The right end of a cooler's evaporator needs a support that also carries the fan deck above. Datum is the coil's centre: x right, y rearward, z up, in mm.

- Twelve 7 mm copper tubes pass through and are expanded to grip. Upper row: z = 9.1, y = 57.75 to -47.25 in steps of 21. Lower row: z = -9.1, y = -57.75 to 47.25. The fins end at x = 54.2; the tubes start to bend at x = 56.5.
- Rear wall: face at y = 66.8. The 1 mm ear of a gutter lies on it, so this part seats at y = 65.8. An M4 screw comes through both from behind at x = 64, z = 15.5.
- Deck: underside at z = 27, screw holes at x = 69, y = -2 and -52. It puts up to 10 N on this part; the coil adds 1 to 2 N.
- Foam stands at y = -67 in front and at x = 71 beside, and lies on the rear wall from x = 70.5 outward. Above z = 23 the side is steel at x = 74. The gutter itself lies below z = -19.5.

It is cold and wet there, and air must not bypass the fins. 3,000 a year.

Three faces at right angles have to be joined: tubes, rear wall and deck. One folded sheet does it, laser-cut from 1 mm galvanised steel, whose zinc stands the damp.

The web lies between fins and tube bends, its inner face at x = 55. Its twelve holes are 7.2 mm, which the tubes fill and grip once expanded; at 7 mm, the tubes' own size, they would not slide through. It reaches forward to the foam, so air cannot slip round that edge.

The rear flange is 15 mm wide and ends 0.5 mm short of the foam on the rear wall. Its 5.4 mm hole takes a pressed-in M4 nut, since nobody can hold a loose one while the screw is turned from behind. The nearest tube hole stays 2.45 mm clear of this bend.

The top flange is 18 mm wide, to reach the deck's holes, with 2.7 mm pilots for 3.5 mm tapping screws. The deck's load barely bends it: 10 N x 13 mm / (130.8 x 1² / 6 mm³) = 6 MPa.

The part in build123d (millimetres):

```python
"""Evaporator right plate."""

from itertools import pairwise
from math import radians, sin, tan
from build123d import *

SHEET, HEAVY, SEAM, FLANGE = 1, 1.2, 0.2, 15
PILOT = 2.7
CLINCH = {4: (5.4, 7.9, 2), 6: (8.7, 11, 4)}  # thread: shank, body, height
SIDES = (-1, 1)
LAP_Y = -HEAVY - SHEET
COLD_X = 63
COIL_SCREWS = [(COLD_X + s * 64, 168.5) for s in SIDES]
THIN_FOAM = 3
DUCT_LEFT = 1
DECK_Z = 180
BOX_Y = -139
HOOD_LEFT = DUCT_LEFT - SHEET - 0.4
HOOD_RIGHT = 124
FAN_SEAT = Vector((HOOD_LEFT + HOOD_RIGHT) / 2, -68, DECK_Z + 2 * SHEET)
DECK_SCREWS = [(COLD_X + s * 69, y) for s in SIDES for y in (-70, -120)]
COIL_TUBE = 7
TUBE_PLAY = 0.2  # lets the tubes slide through; expanding them takes it up
TUBE_PITCH = 21
ROW_PITCH = TUBE_PITCH * sin(radians(60))
EVAPORATOR, EVAPORATOR_AT = (6, 110), Vector(COLD_X, FAN_SEAT.Y, 153)  # tubes a row, finned length


def flat(plane, outline, start, t=SHEET):
    """A flat piece of sheet."""
    with BuildPart() as part:
        with BuildSketch(plane.offset(start)):
            Polygon(*outline, align=None)
        extrude(amount=t, dir=plane.z_dir)
    return part.part


def bent(plane, corners, start, end, t=SHEET, closing=(), radius=None):
    """A folded strip, its metal to the left of the corners. Closing legs are wider, to shut a box's seams."""
    r, ways = radius or t, [(Vector(b) - Vector(a)).normalized() for a, b in pairwise(corners)]
    setbacks = [0, *[(r + t if u.cross(v).Z > 0 else r) * tan(radians(u.get_angle(v) / 2)) for u, v in pairwise(ways)], 0]
    legs = []
    for (a, b), way, (before, after) in zip(pairwise(corners), ways, pairwise(setbacks)):
        a, b, left = Vector(a) + way * before, Vector(b) - way * after, Vector(-way.Y, way.X) * t
        legs.append([a, b, b + left, a + left])
    with BuildPart() as part:
        with BuildSketch(plane.offset(start)):
            with BuildLine():
                Line(legs[0][0], legs[0][3])
                for leg in legs:
                    Line(leg[0], leg[1])
                    Line(leg[3], leg[2])
                for (leg, following), way in zip(pairwise(legs), ways):
                    TangentArc(leg[1], following[0], tangent=way)
                    TangentArc(leg[2], following[3], tangent=way)
                Line(legs[-1][1], legs[-1][2])
            make_face()
        extrude(amount=end - start, dir=plane.z_dir)
        for i in closing:
            add(flat(plane, legs[i], start - t + SEAM, end - start + 2 * (t - SEAM)))
    return part.part


def tube_holes(coil):
    """(y, z) of a coil's tubes: forward along the upper row, back along the lower."""
    upper = [((coil[0] / 2 - 0.25 - i) * TUBE_PITCH, ROW_PITCH / 2) for i in range(coil[0])]
    return upper + [(-y, -z) for y, z in upper]


x, rear, top = EVAPORATOR[1] / 2, LAP_Y - EVAPORATOR_AT.Y, DECK_Z - EVAPORATOR_AT.Z
front = BOX_Y + SHEET + THIN_FOAM - EVAPORATOR_AT.Y
with BuildPart() as part:
    add(bent(Plane.XY, [(x + FLANGE, rear), (x, rear), (x, front)], -19, top - 2 * SHEET))
    add(bent(Plane.XZ, [(x + FLANGE + 3, top), (x, top), (x, 0)], 2 * SHEET - rear, -front))
    with Locations(Plane.YZ), Locations(tube_holes(EVAPORATOR)):
        Hole((COIL_TUBE + TUBE_PLAY) / 2)
    with Locations(-EVAPORATOR_AT):
        with Locations(DECK_SCREWS):
            Hole(PILOT / 2, DECK_Z)
        with Locations(Plane.XZ), Locations(COIL_SCREWS):
            Hole(CLINCH[4][0] / 2)

result = part.part
```
